This is one side half of the cover round the steel column of an X-ray stand. Datum: the floor under the column's pivot; x points to the patient, y to this side. The other half meets it at y = 0.

- Enclose the frame: x from -172 to 131, y to 155. A motor reaches back to x = -199 at height 1,182.
- Fixing points, M5, at y = 30: ribs at the back, x about -253, heights 678 and 906; a rib at the front, x about 171, height 806.
- A turning hub of 210 mm leaves the front at height 1,060.
- A 54 mm stub rises through the roof at x = 8, y = 0.
- A pan closes the underside at height 308.
- Fluids must run off the top. Staff lean on the side, and it is wiped with disinfectant.
- 300 a year.

A cover almost 1 m high at 300 a year suits vacuum forming: one cheap mould and a single ABS sheet, 8 mm thick. The formed surface is about twice the area of its opening, 0.83 against 0.42 m², so the wall comes out at about 4 mm on average. It is drawn sideways from the seam plane, and a router trims the edge and openings.

A flat side of this size would drum and give under a hand. The side is therefore folded into bands whose half width alternates between 187 and 198 mm about every 108 mm. The creases stiffen it without ribs.

The roof falls 6° toward the patient side and 3° outward, so most fluid runs off and the mould releases. The shell stops 0.4 mm short of the seam plane, which leaves 0.8 mm between the halves. Its half openings leave 4 mm round the hub and 1 mm round the stub. Left open, these gaps would let fluid through the roof: what lands on the 0.8 mm seam, or runs down to the 1 mm gap at the stub, would drip in above the motor. Soft closed-cell EPDM foam tape, 1.5 mm thick and 4 mm wide, therefore closes both. It is stuck to this half's cut edge across the roof and round the half opening for the stub, and is squeezed to 0.8 mm in the seam and 1 mm at the stub. The designer of the other half is asked for the same tape round that half's stub opening only, since a second layer in the seam would hold the halves apart. The halves are pressed together while their screws are tightened. Three M5 screws hold it to the ribs. Three 7 mm holes in the roof are closed by plugs.

The model, in build123d:

```python
"""Far column shell."""

import math
from dataclasses import dataclass, replace
from functools import cache
from build123d import *

ISO_HEIGHT = 1060
PITCH = {3: 0.5, 4: 0.7, 5: 0.8, 6: 1, 8: 1.25, 10: 1.5, 12: 1.75}
CLEARANCE = {3: 3.4, 4: 4.5, 5: 5.5, 6: 6.6, 8: 9, 10: 11, 12: 13.5}
COUNTERBORE = {3: 6.5, 4: 8.5, 5: 9.5, 6: 11.5, 8: 15, 10: 18, 12: 20}
COUNTERSINK = {8: 17.92, 12: 26.88}  # ISO 10642
BIG_WALL = 4
FORM_DRAFT = 3
TRIM = 15
SEAM = 0.4  # across the roof and round the stub, foam tape 1.5 thick fills the gap
PLATE = 12
HUB_D = 210
COLUMN_BOTTOM, COLUMN_TOP, COLUMN_SLOPE, COLUMN_EDGE = 308, 1258, 6, 9
COLUMN_ROWS = [  # z, back, crease, front of the side, front, half width
    (COLUMN_BOTTOM - TRIM, -242, -141, 68, 170, 174), (428, -260, -172, 106, 175, 197), (536, -262, -186, 130, 176, 187),
    (646, -260, -188, 140, 176, 198), (753, -260, -188, 144, 176, 187), (861, -260, -188, 146, 176, 198), (970, -260, -188, 148, 176, 187),
    (1076, -253, -182, 149, 176, 198), (1180, -246, -176, 152, 176, 187), (1320, -230, -160, 155, 176, 187)]
BACK_RIBS = (672, 900)
FRONT_RIB = 800
ROOF_PLUGS, ROOF_PLUG_Y, ROOF_PLUG_D = (-120, 72, 140), 60, 7
STUB_X = 8
STUB_D = 54


def slope(angle):
    return math.tan(math.radians(angle))


def grid(us, vs):
    return [(u, v) for u in us for v in vs]


def both(half, centre=0):
    return centre - half, centre + half


def corners(points, left=0.0, closed=True):
    """Start, middle and end of each rounded corner of a line that is moved to its left."""
    spots, out = [Vector(p[0], p[1]) for p in points], []
    for k, p in enumerate(spots):
        come, go = (p - spots[k - 1]).normalized(), (spots[(k + 1) % len(spots)] - p).normalized()
        if not closed:
            come, go = (go, go) if k == 0 else (come, come) if k == len(spots) - 1 else (come, go)
        bend = math.atan2(come.cross(go).Z, come.dot(go))
        normal = Vector(-come.Y - go.Y, come.X + go.X).normalized()
        p += normal * (left / math.cos(bend / 2))
        radius = max(points[k][2] - math.copysign(1, bend) * left, 0.5) if len(points[k]) > 2 else 0
        run, rise = radius * abs(math.tan(bend / 2)), math.copysign(radius / math.cos(bend / 2) - radius, bend)
        out.append((p - come * run, p + normal * rise, p + go * run))
    return out


def face_of(bends):
    edges = []
    for (start, mid, end), following in zip(bends, bends[1:] + bends[:1]):
        if (end - start).length > 1e-6:
            edges.append(Edge.make_three_point_arc(start, mid, end))
        if (following[0] - end).length > 1e-6:
            edges.append(Edge.make_line(end, following[0]))
    return Face(Wire(edges))


def outline(points, inset=0.0):
    """A sketch through rounded corners."""
    area = sum(a[0] * b[1] - a[1] * b[0] for a, b in zip(points, points[1:] + points[:1]))
    return face_of(corners(points if area > 0 else points[::-1], inset))


def box_corners(u0, u1, v0, v1, *radius):
    return [(u0, v0, *radius), (u1, v0, *radius), (u1, v1, *radius), (u0, v1, *radius)]


def rect(*sizes):
    return outline(box_corners(*sizes))


def disc(diameter, u=0, v=0):
    return Face(Wire.make_circle(diameter / 2, Plane((u, v, 0))))


def across(axis, at=0):
    """The sketch plane square to an axis. Its coordinates are (y, z), (x, z) or (x, y)."""
    return {"x": Plane.YZ.offset(at), "y": Plane.XZ.offset(-at), "z": Plane.XY.offset(at)}[axis]


def along(axis):
    return Vector(*(float(a == axis[-1]) for a in "xyz")) * (-1 if axis[0] == "-" else 1)


def pad(sketch, axis, start, end, mode=Mode.ADD):
    """Extrudes a sketch along an axis."""
    extrude(across(axis, start) * sketch, abs(end - start), dir=along(axis) * math.copysign(1, end - start), mode=mode)


def pocket(sketch, axis, start, end):
    pad(sketch, axis, start, end, Mode.SUBTRACT)


def keep(x=(-3000, 3000), y=(-3000, 3000), z=(-3000, 3000)):
    """Trims the piece to these spans."""
    pad(rect(*x, *y), "z", *z, Mode.INTERSECT)


def seat(at, out, x=None):
    """A place whose z points along out."""
    out, x = (along(v) if isinstance(v, str) else v for v in (out, x))
    return Plane(origin=at, z_dir=out, x_dir=x).location if x is not None else Plane(origin=at, z_dir=out).location


@dataclass(frozen=True)
class Bolts:
    """A pattern of screws. Each seat lies under a head; grip is what they pass before their thread."""
    size: int
    length: int
    grip: float
    seats: tuple
    sink: float = 0
    kind: str = "Cap screw"

    def at(self, *places):
        return replace(self, seats=tuple(place * s for place in places for s in self.seats))

    def threads(self):
        return [thread(self.size, (s * Pos(0, 0, -self.grip)).position, (s * Pos(0, 0, -self.length - 1)).position) for s in self.seats]


def thread(size, start, end, male=False, pitch=None):
    return {"male": male, "d": size, "pitch": pitch or PITCH[size], "from": list(start), "to": list(end)}


def hole_tools(profile, places):
    tool = Solid.revolve(Plane.XZ * outline(profile), 360, Axis.Z)
    add([tool.moved(place) for place in places], mode=Mode.SUBTRACT)


def clearance_holes(*patterns):
    for b in patterns:
        r, bore, top = CLEARANCE[b.size] / 2, COUNTERBORE[b.size] / 2, b.sink + 3
        mouth = [(0, top), (bore, top), (bore, 0), (r, 0)] if b.sink else [(0, 1), (r, 1)]
        if b.kind == "Countersunk screw":
            mouth = [(0, 0), (COUNTERSINK[b.size] / 2, 0), (r, r - COUNTERSINK[b.size] / 2)]
        hole_tools([*mouth, (r, -b.grip - 0.5), (0, -b.grip - 0.5)], b.seats)


def cover_screws(size, length, grip, places):
    return Bolts(size, length, grip, tuple(places), kind="Button screw")


def column_section(back, crease, side, front, half):
    """The near half of the column cover, carried on past the seam."""
    return [(back - 2, TRIM), (back + 9, -84, 130), (crease - 42, 48 - half, 60), (crease, -half, 9), (side, -half, 9), (front - 7, -min(152, side + 12), 24), (front + 1, TRIM)]


def column_screw(rear, y, z):
    """A seat square to the cover's back or front."""
    section = column_section(*COLUMN_ROWS[4][1:])
    a, b = (Vector(p[0], p[1]) for p in (section[:2] if rear else section[:-3:-1]))
    at, run = a + (b - a) * ((-abs(y) - a.Y) / (b.Y - a.Y)), (b - a).normalized() * (1 if rear else -1)
    return seat((at.X, y, z), (run.Y, math.copysign(run.X, y), 0))


COLUMN_BACK_SCREWS = cover_screws(5, 12, BIG_WALL, [column_screw(True, y, PLATE / 2) for y in both(30)])
COLUMN_FRONT_SCREWS = cover_screws(5, 12, BIG_WALL, [column_screw(False, y, FRONT_RIB + PLATE / 2) for y in both(30)])
BACK_RIB_PLACES = [Pos(0, 0, z) for z in BACK_RIBS]
COLUMN_ROOF = Plane((0, 0, COLUMN_TOP), z_dir=(slope(COLUMN_SLOPE), -slope(FORM_DRAFT), 1))
ROOF_PLUG_PLACES = [seat((x, s * ROOF_PLUG_Y, COLUMN_TOP - x * slope(COLUMN_SLOPE) - ROOF_PLUG_Y * slope(FORM_DRAFT)), (slope(COLUMN_SLOPE), s * slope(FORM_DRAFT), 1))
                    for s, x in grid((-1, 1), ROOF_PLUGS)]


@cache
def column_skin(wall):
    """The near half: faceted bands on the side, a tapered foot and a top that falls toward the patient."""
    roof = COLUMN_ROOF.offset(-wall)
    with BuildPart() as p:
        add(Solid.make_loft([across("z", z) * outline(column_section(*row), wall).outer_wire() for z, *row in COLUMN_ROWS], True), clean=False)
        split(bisect_by=roof, keep=Keep.BOTTOM)
        fillet([e for e in p.faces().sort_by(Axis.Z)[-1].edges() if e.center().Y < 0], COLUMN_EDGE - 1 - wall)
        split(bisect_by=Plane((0, 0, COLUMN_BOTTOM - TRIM + 2), z_dir=(0, slope(FORM_DRAFT), 1)))
    return p.part


COLUMN_GATES = [(disc(HUB_D + 8, 0, ISO_HEIGHT), "x", 162, 190), (disc(STUB_D + 2, STUB_X, 0), "z", COLUMN_TOP - 20, COLUMN_TOP + 15)]


@cache
def make_near_column_shell():
    with BuildPart() as p:
        add(column_skin(0))
        keep(y=(-300, -SEAM), z=(COLUMN_BOTTOM + SEAM, 1400))
        add(column_skin(BIG_WALL), mode=Mode.SUBTRACT)
        for gate in COLUMN_GATES:
            pocket(*gate)
        clearance_holes(COLUMN_BACK_SCREWS.at(*BACK_RIB_PLACES), COLUMN_FRONT_SCREWS)
        hole_tools(box_corners(0, ROOF_PLUG_D / 2, -BIG_WALL - 0.5, 1), ROOF_PLUG_PLACES)
    return p.part


with BuildPart() as p:
    add(make_near_column_shell().mirror(Plane.XZ))

result = p.part
```
